- Job: close the top of a toy quadcopter's body and show its colour.
- Datum: upright axis, z from the ground, arms on the diagonals.
- Lower shell meets it at z 26, 35.6 mm across the sides.
- Four motors at radius 32.2: 6.4 mm end caps, tops at z 30, each pushing up with 0.17 N and needing air.
- Cage tongues, 4.8 mm round, z 26 to 27.3, radius 40. Screws 1.4 × 6 mm, heads 2.7 mm, pass down through them into the lower shell.
- Board top at z 26.3, to be held down; 1.2 mm pins stand 2 mm above it at x ±14.8, y ±4.9. Its lamps sit at radius 20.5 on the arms.
- Black ABS dome, 21 mm, with a 22.8 mm flange whose shoulder meets this piece at z 32.5 from below.
- Charge socket 4.25 × 3.2 mm at y 14.4, top z 30.5, plugged from above.
- Switch knob 1.5 mm wide, z 28, reaching y -18.3, travel 2 mm.
- 200,000 a year.

This cover shows the colour and takes a glued dome, so it is moulded in ABS, which colours well and bonds to the dome. The wall is 0.9 mm.

A 10 mm cap rises over each motor. Inside, a peg stops 0.2 mm above the can and takes its thrust, while four ribs centre the end cap. Three windows in each cap let air reach the can. Outside the cap an ear ends in a 4.9 mm nose that presses on the cage's tongue; the screw head sits in a recess on top, so one screw clamps shell, tongue and lower shell.

Four pillars come down to the board's top and are bored for the pins, which holds the board and lines up the shells. Two slots at each arm's root pass the lamps' light. A framed notch opens over the charge socket, and another gives the knob its travel with about 0.3 mm to spare at each end. The windows lean by 3.1 degrees, so the mould halves can close in them without a slide.

CAD program (build123d, mm):

```python
"""Upper shell."""

import functools
import math
from build123d import *

ROTOR_PITCH = 45.5
MOTOR_R = ROTOR_PITCH / math.sqrt(2)
SCREW_R = 40
SEAM_Z = 26  # where the two shells meet
WALL = 0.9
DRAFT = 0.8
ROUND, ROOT_ROUND = WALL / 2, 0.25  # of inside corners between walls, and at the roots of ribs and pillars
SHUT = 3.1  # the lean of a window's edge where the mould's halves shut on each other
TONGUE_D = 4.8
TONGUE_T = 1.3
WAIST = ((0, 17.8, 0), (8, 18.2, 6), (15, 20.4, 30), (19.2, 23.8, 48))  # half a side: x, y, heading
COVER = ((SEAM_Z, 0), (30.1, 0.15), (31.4, 1.5))  # height, inset from the waist
COVER_ROOM = ((SEAM_Z - 1, 0.9), (29.7, 1.05), (30.5, 2))
LAND_Z, LAND_SIDE, LAND_CORNER = 33.4, 12.4, 10.3
CAP_D, CAP_SHOULDER_Z, CAP_Z, CAP_FLAT_R = 10, 30.2, 32.5, 3.2
CAP_WINDOW_R, CAP_WINDOW_W, CAP_SILL_Z = 2.7, 2.8, 29.5
PIP_R, PIP_D = 29.6, 1.1
EAR_W, EAR_TOP_W, EAR_KNEE_Z, EAR_Z, NOSE_D = 7, 4.4, 28.4, 30.5, 4.9
HEAD_Z, HEAD_RECESS_D = 28.2, 3.1
LAMP_SLOT_RS, LAMP_SLOT = (21.3, 23.6), (2.7, 0.9)
FRAME_W, FRAME_Y0, FRAME_Y1, FRAME_Z, FRAME_NOSE_Z, CHARGE_NOTCH_W, CHARGE_SILL_Z = 6.8, 10.9, 18.2, 33.9, 31.9, 4.8, 29.5
SHOULDER_W, SHOULDER = 11.2, ((12.6, 33.3), (16.5, 31.9), (17.5, 30.8))  # the step on each side of the frame: y, z
SWITCH_NOTCH_W, SWITCH_NOTCH_Z = 4.2, 29.4
DOME_D = 21
BEAD_D = 22.8
BEAD_H = 0.3
SCREW_HOLE_D = 1.6
PIN_X = 14.8
PIN_Y = 4.9
PIN_D = 1.2
PILLAR_D = 3.4
PLAY = 0.1
LEAD_IN = 0.3
GRIP_L = 2.6
CAN_L = 16
CAN_Z = 14
END_CAP_D = 6.4
END_CAP_L = 1.4
BOARD_T = 0.8
BOARD_Z = 25.5
BOARD_TOP = BOARD_Z + BOARD_T
PINS = [(x * PIN_X, y * PIN_Y) for x in (1, -1) for y in (1, -1)]


def tan(degrees):
    return math.tan(math.radians(degrees))


def polar(radius, azimuth, z=0.0):
    return Vector(radius * math.cos(math.radians(azimuth)), radius * math.sin(math.radians(azimuth)), z)


def turned(points, sweep=360, middle=0):
    """The outline of (radius, height) points, turned about z through sweep degrees centred on middle."""
    with BuildPart() as solid:
        with BuildSketch(Plane.XZ.rotated((0, 0, middle - sweep / 2))):
            Polygon(*points, align=None)
        revolve(axis=Axis.Z, revolution_arc=sweep)
    return solid.part


def peg(d, z0, z1, draft=DRAFT):
    """A round of diameter d at z0 that narrows towards z1."""
    return turned([(0, z0), (d / 2, z0), (d / 2 - abs(z1 - z0) * tan(draft), z1), (0, z1)])


def pad(x, y, length, width, z0, z1, draft=DRAFT):
    """A block centred on x, y, of its full size at z0, that narrows towards z1."""
    less = 2 * abs(z1 - z0) * tan(draft)
    with BuildPart() as solid:
        for z, shrink in ((z0, 0), (z1, less)):
            with BuildSketch(Plane.XY.offset(z)), Locations((x, y)):
                Rectangle(length - shrink, width - shrink)
        loft(ruled=True)
    return solid.part


def blind_hole(d, mouth_z, floor_z):
    """A cored hole: a lead-in, a parallel seat, and draft from there to its floor."""
    way, depth = math.copysign(1, floor_z - mouth_z), abs(floor_z - mouth_z)
    seat = min(LEAD_IN + GRIP_L, depth - 0.1)
    return turned([(0, mouth_z), (d / 2 + LEAD_IN / 2, mouth_z), (d / 2, mouth_z + way * LEAD_IN), (d / 2, mouth_z + way * seat), (d / 2 - (depth - seat) * tan(DRAFT), floor_z), (0, floor_z)])


def star(z, side, heading):
    """A four-armed outline at height z, from half of the side that faces +y."""
    points = [Vector(-x, y, z) for x, y in side[:0:-1]] + [Vector(x, y, z) for x, y in side]
    edge = Edge.make_spline(points, [polar(1, -heading), polar(1, heading)])
    tip = Edge.make_line(points[-1], (points[-1].Y, points[-1].X, z))
    return Face(Wire([e.rotate(Axis.Z, -90 * k) for k in range(4) for e in (edge, tip)]))


def waist(z, inset):
    side = [(x + inset * math.sin(math.radians(a)), y - inset * math.cos(math.radians(a))) for x, y, a in WAIST]
    return star(z, side, WAIST[-1][2])


def land(z, inset):
    """The bulging square round the dome; its corners start the ridges of the arms."""
    x1, drop = LAND_CORNER - inset - 0.1, LAND_SIDE - LAND_CORNER - 0.1
    return star(z, [(x1 * f, LAND_SIDE - inset - drop * f * f) for f in (0, 0.37, 0.7, 1)], -math.degrees(math.atan(2 * drop / x1)))


def between(outer, inner, share):
    return [[a + (b - a) * share for a, b in zip(*pair)] for pair in zip(outer, inner)]


@functools.cache
def cover_form(depth):
    """The upper shell's X as a solid: depth 0 is its skin, 1 the room inside."""
    with BuildPart() as form:
        loft([waist(*row) for row in between(COVER, COVER_ROOM, depth)] + [land(LAND_Z - depth * WALL, depth * 0.2)], ruled=True)
    return form.part


def cap_form(depth):
    """A motor cap as a solid, on its own axis: depth 0 is its skin, 1 the room inside."""
    t, r = depth * WALL, CAP_D / 2
    with BuildPart() as form:
        with BuildSketch(Plane.XZ):
            with BuildLine():
                Polyline((0, CAP_Z - t), (0, SEAM_Z - depth), (r - t, SEAM_Z - depth), (r - t - 0.08, CAP_SHOULDER_Z - t / 3))
                shoulder = TangentArc((r - t - 0.08, CAP_SHOULDER_Z - t / 3), (CAP_FLAT_R - t * 0.6, CAP_Z - 0.3 - t), tangent=(-0.02, 1))
                TangentArc((0, CAP_Z - t), shoulder @ 1, tangent=(1, 0))
            make_face()
        revolve(axis=Axis.Z)
    return form.part.rotate(Axis.Z, 20)


@functools.cache
def cover_openings():
    """The upper shell's windows and recesses that open upward."""
    with BuildPart() as arm:
        with BuildSketch(Plane.XY.offset(CAP_SILL_Z)), Locations((MOTOR_R, 0)):
            with PolarLocations(CAP_WINDOW_R + 2, 2, 90):
                RectangleRounded(4, CAP_WINDOW_W - 0.1, 1)
        extrude(amount=5, taper=-SHUT)
        with BuildSketch(Plane.XY.offset(CAP_SHOULDER_Z - 0.2)), Locations((MOTOR_R + CAP_WINDOW_R + 0.75, 0)):
            RectangleRounded(1.4, CAP_WINDOW_W - 0.7, 0.55)
        extrude(amount=3, taper=-SHUT)
        with BuildSketch(Plane.XY.offset(CAP_SHOULDER_Z - 0.2)), Locations([(r, 0) for r in LAMP_SLOT_RS]):
            SlotOverall(*LAMP_SLOT, rotation=90)
        extrude(amount=5, taper=-SHUT)
        add(pad(MOTOR_R + CAP_D / 2, 0, 3, CAP_WINDOW_W - 0.9, CAP_Z + 1, EAR_Z + 0.1))  # the outer window's rim ends flat, not in a knife edge
        with Locations((SCREW_R, 0)):
            add(peg(HEAD_RECESS_D, LAND_Z, HEAD_Z))
            add(peg(SCREW_HOLE_D, SEAM_Z + TONGUE_T, HEAD_Z, 0))
    with BuildPart() as openings:
        with PolarLocations(0, 4, 45):
            add(arm.part)
    return openings.part


def charge_notch():
    return pad(0, FRAME_Y0 + 1 + 4, CHARGE_NOTCH_W + 0.1, 8.1, LAND_Z + 1, CHARGE_SILL_Z)


def ear_room():
    """Under an ear: the room for the cage's tongue."""
    with BuildPart() as room:
        add(pad((MOTOR_R + SCREW_R) / 2 + 2, 0, SCREW_R - MOTOR_R + 2, TONGUE_D + 2 * PLAY, SEAM_Z + TONGUE_T, SEAM_Z - 1, -SHUT))
        fillet(room.edges().filter_by(Axis.X).group_by(Axis.Z)[-1], ROUND)
    return room.part


def switch_notch():
    return pad(0, -WAIST[0][1], SWITCH_NOTCH_W + 0.3, 3, SEAM_Z - 1, SWITCH_NOTCH_Z, SHUT)


def pillar(x, y, width, z0, z1):
    """A D-shaped pillar for a board pin, run into the side wall; it narrows towards z1."""
    with BuildPart() as solid:
        with BuildSketch(Plane.XY.offset(z1)), Locations((x + math.copysign(2, x), y)):
            SlotCenterToCenter(4, width)
        extrude(amount=z0 - z1, taper=-0.6)
    return solid.part


def motor_stops():
    """In a cap: a peg that takes the motor's thrust, and four ribs that centre its end."""
    with BuildPart() as stops:
        with PolarLocations(END_CAP_D / 2 + 0.7, 4, 45):
            add(pad(0, 0, 1.4, WALL, CAP_Z, CAN_Z + CAN_L - END_CAP_L + 0.2))
        add(cap_form(0.5), mode=Mode.INTERSECT)
        add(peg(END_CAP_D + 1.2, CAN_Z + CAN_L - END_CAP_L, CAN_Z + CAN_L - 0.5, 40), mode=Mode.SUBTRACT)
        add(peg(1.6, CAP_Z - WALL / 2, CAN_Z + CAN_L + 2 * PLAY))
    return stops.part


@functools.cache
def make_upper_shell():
    with BuildPart() as arm_end:
        with Locations((MOTOR_R, 0)):
            add(cap_form(0))
        with BuildSketch(Plane.YZ.offset(MOTOR_R + 2)):
            half = [(EAR_W / 2, SEAM_Z), (EAR_W / 2 - 0.05, EAR_KNEE_Z), (EAR_TOP_W / 2, EAR_Z)]
            Polygon(*half, *[(-y, z) for y, z in half[::-1]], align=None)
        extrude(amount=SCREW_R - PLAY - MOTOR_R - 2)
        fillet(arm_end.edges(Select.NEW).filter_by_position(Axis.Z, SEAM_Z + 0.1, CAP_Z), ROUND)
        with Locations((SCREW_R, 0)):
            add(peg(NOSE_D, SEAM_Z + TONGUE_T, EAR_Z - 0.2))
        with Locations((PIP_R, 0, CAP_Z - 0.5)):
            Sphere(PIP_D / 2)

    with BuildPart() as shell:
        add(cover_form(0))
        with PolarLocations(0, 4, 45):
            add(arm_end.part)
        fillet(shell.edges(Select.NEW).filter_by_position(Axis.Z, SEAM_Z + 1, CAP_SILL_Z), ROUND)
        # the frame round the charge socket
        with BuildPart():
            with BuildSketch(Plane.YZ) as cheek:
                Polygon((FRAME_Y0, SEAM_Z), (FRAME_Y1, SEAM_Z), (FRAME_Y1 - 0.1, FRAME_NOSE_Z), (FRAME_Y0, FRAME_Z + 0.6), align=None)
                fillet(cheek.vertices().sort_by_distance((FRAME_Y1, FRAME_NOSE_Z))[0], 1)
            extrude(amount=FRAME_W, both=True)
            add(pad(0, FRAME_Y1, FRAME_W + 0.2, 2 * FRAME_Y1, SEAM_Z, FRAME_Z), mode=Mode.INTERSECT)
        with BuildPart():
            with BuildSketch(Plane.YZ):
                Polygon(*SHOULDER, (SHOULDER[-1][0] + 0.03, CHARGE_SILL_Z), (SHOULDER[0][0], CHARGE_SILL_Z), align=None)
            extrude(amount=SHOULDER_W, both=True)
            add(pad(0, FRAME_Y1, SHOULDER_W + 0.2, 2 * FRAME_Y1, SEAM_Z, FRAME_Z), mode=Mode.INTERSECT)
        add(turned([(0, LAND_Z - 0.1), (BEAD_D / 2, LAND_Z - 0.1), (BEAD_D / 2 - 0.45, LAND_Z + BEAD_H), (0, LAND_Z + BEAD_H)]))
        add(cover_form(1), mode=Mode.SUBTRACT)
        with PolarLocations(MOTOR_R, 4, 45):
            add(cap_form(1), mode=Mode.SUBTRACT)
            add(motor_stops())
        with PolarLocations(0, 4, 45):
            add(ear_room(), mode=Mode.SUBTRACT)
        # pillars that hold the board down and take the lower shell's pins
        with BuildPart():
            for x, y in PINS:
                add(pillar(x, y, PILLAR_D, LAND_Z, BOARD_TOP))
            add(cover_form(0.5), mode=Mode.INTERSECT)
        fillet(shell.edges(Select.NEW).filter_by_position(Axis.Z, BOARD_TOP + 1, LAND_Z), ROOT_ROUND)
        with Locations(PINS):
            add(blind_hole(PIN_D + 2 * PLAY, BOARD_TOP, COVER[2][0] - 1), mode=Mode.SUBTRACT)
        add(cover_openings(), mode=Mode.SUBTRACT)
        add(charge_notch(), mode=Mode.SUBTRACT)
        add(switch_notch(), mode=Mode.SUBTRACT)
        add(peg(DOME_D + PLAY, LAND_Z - 2, LAND_Z + 1, 0), mode=Mode.SUBTRACT)
    return shell.part


result = make_upper_shell()
```
